This cover closes the rear of a robot's elbow over a motor and looped leads, and carries the end of the cable hose; 300 a year. Seen from behind, from the forearm's axis in the joint face, the housing's edge is an arc of radius 96, a roof tangent to it from (162, 20), a side at 162 and a belly at −71, with 14 mm corners; a 1 mm gasket and M5 threads at (151, −60), (151, 13), (84, 50), (−15, 86), (−82, 30), (−52, −61) and (8, −63) join it. The motor, 76 square at (66, −18), stands 37 mm out of the joint. An M40 hose fitting with a 50 mm locknut sits on the axis, two leads leave through M16 × 1.5 glands, and an M5 earth screw is needed inside. It swings with the arm, indoors, under drips.

The cover needs a stiff rim for its gasket, a firm wall for the hose and a conductive body to earth. An A356 sand casting over one core gives all three at 300 a year.

It is 70 mm deep. Behind the motor that leaves 28 mm for the leads to turn. The sides are 5 mm thick with 3° of draft; the rear wall is 6 mm, to hold the gland threads and carry the fitting in a 40.5 mm hole.

Each screw stands in a flute open to the outside, so its head bears on an 8 mm rim. A short M5 then does, and a straight key reaches it. The flutes widen toward the rear and draw from the sand.

An inner boss, 12 mm high, gives the earth screw 9 mm of blind thread under a bare spot face. With the tap's run-out and the drill's point the hole is 12.2 mm deep, and 3.8 mm of metal stays behind it. A boss of 4 mm would leave only 8 mm between the spot face and the outside: the thread would run right through the rear wall, and drips could creep in along it. The rim is faced, the holes are milled or drilled, and the outside is painted.

The part in CadQuery (millimetres):

```python
"""Elbow cover, seen from behind: the joint face is z = 0, the rear is +Z, and the forearm's axis stands at x = 0, y = 140."""

import math
import cadquery as cq

TAP_RUNOUT = 3  # pitches drilled beyond a blind thread
DRILL_POINT = 0.5 / math.tan(math.radians(140 / 2))  # the point of carbide drills, per mm of drill


def polar(r, degrees):
    return r * math.cos(math.radians(degrees)), r * math.sin(math.radians(degrees))


RISE = 140  # the forearm's axis over the origin
HOSE_HOLE = 40.5
ELBOW_LEFT, ELBOW_SHOULDER, BARREL = -162, 160, 192
ELBOW_BELLY = 69
COVER_DEEP, COVER_RIM, COVER_WALL = 70, 8, 4
COVER_BACK, EARTH_BOSS = 6, (22, 12)  # the wall that carries the hose fitting, and a boss on it, high enough for a blind thread
COVER_HOLES = [(151, 80), (151, 153), (84, 190), *[(u, RISE + v) for u, v in (polar(BARREL / 2 - 9, a) for a in (100, 160))], (-52, 79), (8, 77)]
SCREW_CLEARANCE = 5.5
COVER_FLUTES = (-45, 20, 65, 100, 160, -125, -90)  # the way in which each screw's flute opens
GLANDS = [(-52, 106), (-62, 146)]  # for the two leads that leave
GLAND_THREAD = 16
EARTH_FACE = (48, 172, COVER_DEEP - COVER_BACK - EARTH_BOSS[1] + 2)
EARTH_THREAD, EARTH_PITCH, EARTH_DEPTH = 5, 0.8, 9  # blind, so that no drip creeps in along it
EARTH_SPOT = (16, 2)  # the spot face, which is masked and stays bare of paint


def teardrop(first, second, apart):
    """The outline round two circles of these radii, the second along +u."""
    lean = 90 - math.degrees(math.asin((first - second) / apart))
    a, b = polar(first, lean), polar(second, lean)
    return (
        cq.Workplane("XY")
        .moveTo(*a)
        .threePointArc((-first, 0), (a[0], -a[1]))
        .lineTo(apart + b[0], -b[1])
        .threePointArc((apart + second, 0), (apart + b[0], b[1]))
        .close()
        .val()
    )


def cover_outline(inset=0):
    """The elbow's outline seen from behind: a barrel, a slanted roof and a flat side."""
    r, side, belly = BARREL / 2 - inset, -ELBOW_LEFT - inset, ELBOW_BELLY + inset
    reach = (-ELBOW_LEFT, ELBOW_SHOULDER - RISE)
    touch = math.degrees(math.atan2(reach[1], reach[0]) + math.acos(BARREL / 2 / math.hypot(*reach)))
    u, v = polar(r, touch)
    roof = (u, RISE + v)
    shoulder = (side, roof[1] + (side - roof[0]) * math.tan(math.radians(touch - 90)))
    start = (-math.sqrt(r * r - (RISE - belly) ** 2), belly)
    return (
        cq.Sketch()
        .segment(start, (side, belly))
        .segment((side, belly), shoulder)
        .segment(shoulder, roof)
        .arc(roof, (-r, RISE), start)
        .assemble()
        .vertices("not >Y")
        .fillet(max(14 - inset, 4))
        .reset()
    )


def cover_flutes(wall=0):
    """A flute for each screw, open to the outside; with wall, the metal round it."""
    low = -1 if wall else COVER_RIM
    flutes = []
    for (u, v), turn in zip(COVER_HOLES, COVER_FLUTES):
        sections = [
            teardrop(r + wall, r + wall + 12, 30).moved(cq.Location(cq.Vector(u, v, z), cq.Vector(0, 0, 1), turn))
            for z, r in ((low, 6.5), (COVER_DEEP + 1, 10))
        ]
        flutes.append(cq.Solid.makeLoft(sections, True))
    return flutes


def elbow_cover_outside():
    outside = (
        cq.Workplane("XY")
        .placeSketch(cover_outline())
        .extrude(COVER_DEEP, taper=3)
        .faces(">Z").edges().fillet(9)
    )
    for flute in cover_flutes():
        outside = outside.cut(cq.Workplane(obj=flute))
    return outside


def elbow_cover_room():
    room = (
        cq.Workplane("XY")
        .placeSketch(cover_outline(COVER_WALL + 1))
        .extrude(COVER_DEEP - COVER_BACK, taper=3)
        .faces(">Z").edges().fillet(4)
    )
    for flute in cover_flutes(COVER_WALL + 0.5):
        room = room.cut(cq.Workplane(obj=flute))
    boss = (
        cq.Workplane("XZ", origin=EARTH_FACE)
        .polyline([(0, -2), (EARTH_BOSS[0] / 2, -2), (EARTH_BOSS[0] / 2 + 1, EARTH_BOSS[1]), (0, EARTH_BOSS[1])])
        .close()
        .revolve(360, (0, 0, 0), (0, 1, 0))
        .faces("<Z").edges().fillet(1)
    )
    return room.cut(boss)


cover = elbow_cover_outside().cut(elbow_cover_room())

# hose fitting hole and gland holes
cover = (
    cover.copyWorkplane(cq.Workplane("XY", origin=(0, 0, COVER_DEEP)))
    .pushPoints([(0, RISE)])
    .hole(HOSE_HOLE, COVER_BACK)
)
cover = (
    cover.copyWorkplane(cq.Workplane("XY", origin=(0, 0, COVER_DEEP)))
    .pushPoints(GLANDS)
    .hole(GLAND_THREAD, COVER_BACK)
)

# screw holes
cover = (
    cover.copyWorkplane(cq.Workplane("XY", origin=(0, 0, COVER_RIM)))
    .pushPoints(COVER_HOLES)
    .hole(SCREW_CLEARANCE, COVER_RIM)
)

# earth stud
core = EARTH_THREAD - EARTH_PITCH
core_end = EARTH_DEPTH + TAP_RUNOUT * EARTH_PITCH
earth_stud = (
    cq.Workplane("XZ", origin=EARTH_FACE)
    .polyline([
        (0, -EARTH_SPOT[1]),
        (EARTH_SPOT[0] / 2, -EARTH_SPOT[1]),
        (EARTH_SPOT[0] / 2, 0),
        (EARTH_THREAD / 2, 0),
        (EARTH_THREAD / 2, EARTH_DEPTH),
        (core / 2, EARTH_DEPTH),
        (core / 2, core_end),
        (0, core_end + DRILL_POINT * core),
    ])
    .close()
    .revolve(360, (0, 0, 0), (0, 1, 0))
)

result = cover.cut(earth_stud)
```
